A gel 60 x 75 mm and up to 5 mm thick is cast, run and read under UV light in this open-ended tray. Sizes are in mm from the centre of its underside.
- In the tank it stands between guides 65.6 apart and end stops 75.6 apart, all leaning out 1°. The lid is 25.5 up. Beside the tray the tank's walls are lowered for the fingers: they end 17.5 up, where they are 87 apart.
- For casting, foam strips press on both open ends with 14 N. Both cover heights 0.6 to 15.7 and lean out 1°.
- Comb spines, 3.5 thick and 75 long, lie across its top at x = -28, 0 and 28. Over the walls they reach 1.8 below the top edge. Blades hang 20 below that edge and must clear the floor by 1.
- Gel is poured at 60 °C.
- Two fingers lift the tray out of the buffer.
- 5,000 a year.

UV reading rules out polycarbonate, which absorbs it. A UV-clear acrylic, injection moulded, passes the light and stands the 60 °C pour.

The floor is 3 mm thick and the walls 2.5 mm, so the tray is 65 mm wide at its base and has 0.3 mm of play a side between the guides. Its height of 24 mm clears the lid by 1.5 mm and puts the blades, 20 mm long, 1 mm above the floor.

Sides and ends lean out 1°. That releases the mould and lays the ends flat against the foam. The channel flares slightly at its mouths, where the mould's halves meet, which leaves the sealing walls 2.5 mm wide at the floor and 1.8 mm at the top.

Wings along both sides, 78 mm across, give the fingers a hold. Three pairs of notches, 3.9 mm wide and 2 mm deep, locate the combs with 0.2 mm of play a side.

The part in build123d (millimetres):

```python
"""Tray."""

from math import radians, tan
from build123d import *

WALL, DRAFT = 2.5, 1
SHUT_OFF_DRAFT = 3  # of the edges along which a mould's halves shut on each other
LEAN, SHUT_OFF = tan(radians(DRAFT)), tan(radians(SHUT_OFF_DRAFT))
GEL_W, GEL_L, TRAY_FLOOR, CHANNEL_R = 60, 75, 3, 0.6
TRAY_H = 24  # low enough to pass under the lid
WING_W, WING_T = 78, 3.5
FLARE_L, FLARE_LAND = 1.6, 0.5  # the channel's ends open out toward the top, where the mould's halves shut on each other
SEATS, SEAT_W, SEAT_H = (9.5, 37.5, 65.5), 3.9, 2


def trapezium(low, high, z0, z1):
    """Corners of a trapezium that is `low` wide at z0 and `high` wide at z1."""
    return (-low / 2, z0), (low / 2, z0), (high / 2, z1), (-high / 2, z1)


def tray_channel():
    """The tray's inside, seen from its end."""
    with BuildSketch() as channel:
        Polygon(*trapezium(GEL_W, GEL_W + 2 * LEAN * (TRAY_H - TRAY_FLOOR), TRAY_FLOOR, TRAY_H), align=None)
        fillet(channel.vertices().group_by(Axis.Y)[0], CHANNEL_R)
    return channel.sketch


def tray_mouths():
    """The channel's two flared ends, and their way on out of the tray."""
    low, high = TRAY_FLOOR + CHANNEL_R, TRAY_H + FLARE_L
    with BuildPart() as mouth:
        with BuildSketch(Plane.YZ.offset(GEL_L / 2 - FLARE_LAND)) as section:
            Polygon(*trapezium(GEL_W, GEL_W + 2 * SHUT_OFF * (high - low), low, high), align=None)
        extrude(amount=GEL_L / 2)
        extrude(section.sketch, -FLARE_L, taper=30)
        mirror(about=Plane.YZ)
    return mouth.part


def comb_seats():
    with BuildPart() as seats:
        with BuildSketch(Plane.XZ):
            with Locations(*[(x - GEL_L / 2, 0) for x in SEATS]):
                Polygon(*trapezium(SEAT_W - 2 * LEAN * SEAT_H, SEAT_W, TRAY_H - SEAT_H, TRAY_H), align=None)
        extrude(amount=WING_W, both=True)
    return seats.part


with BuildPart() as tray:
    with BuildSketch(Plane.YZ):
        Polygon(*trapezium(GEL_W + 2 * WALL, GEL_W + 2 * WALL + 2 * LEAN * TRAY_H, 0, TRAY_H), align=None)
        Polygon(*trapezium(WING_W - 2 * LEAN * WING_T, WING_W, TRAY_H - WING_T, TRAY_H), align=None)
        add(tray_channel(), mode=Mode.SUBTRACT)
    extrude(amount=GEL_L, both=True)
    with BuildSketch(Plane.XZ):
        Polygon(*trapezium(GEL_L, GEL_L + 2 * LEAN * TRAY_H, 0, TRAY_H), align=None)
    extrude(amount=WING_W, both=True, mode=Mode.INTERSECT)
    add([comb_seats(), tray_mouths()], mode=Mode.SUBTRACT)

result = tray.part
```
